This card tells a toy robot what to draw, and shows the child the picture. It slides down a straight channel, 32.5 mm wide and 1.5 mm deep, to a closed foot. Measure along the card from there.

A window in front shows an area 26 mm wide, from 1.5 to 35.5 mm. Two optical sensors look at the back at 50 mm, 5 mm either side of the centre line, and read printed marks as the card goes in. The channel leaves the toy's crown at 77 mm. A comb, 25.4 mm wide, stands 10 to 15 mm in front of the part that sticks out; the card should hide behind it, yet a three-year-old must be able to pinch it.

Small, damp hands will handle it daily, and it must have no sharp corners. One comes with each toy, so 24,000 a year, and it should cost almost nothing.

Printed and laminated board, 0.8 mm thick and die cut, is cheap, wipes clean and is stiff enough to push. It leaves 0.7 mm in the channel's depth. A width of 32 mm leaves 0.5 mm in all at the sides, so the marks stay under the sensors.

The length is 92 mm, which puts about 15 mm outside the crown to pinch. At full width that end would show beside the comb, so from 66 mm up the sides slope in to a 6 mm tip. Where the card leaves the crown it is about 21 mm wide, less than the comb's 25.4 mm. The slope starts above the sensors, which therefore see full width.

The corners are rounded: 2.5 mm at the foot, which also helps it into the channel, 8 mm at the shoulders and 4 mm at the tip.

CAD program (CadQuery, mm):

```python
"""Picture card."""

import cadquery as cq

CARD_W, CARD_L, CARD_T, CARD_SHOULDER, CARD_PEAK_W = 32, 92, 0.8, 66, 6
CARD_HALF = [(CARD_W / 2, 0, 2.5), (CARD_W / 2, CARD_SHOULDER, 8), (CARD_PEAK_W / 2, CARD_L, 4)]  # x, y, radius
CARD_OUTLINE = CARD_HALF + [(-x, y, r) for x, y, r in reversed(CARD_HALF)]

card = cq.Workplane("XY").polyline([(x, y) for x, y, _ in CARD_OUTLINE]).close().extrude(CARD_T)
for x, y, r in CARD_OUTLINE:
    card = card.edges(cq.selectors.NearestToPointSelector((x, y, CARD_T / 2))).fillet(r)

result = card
```
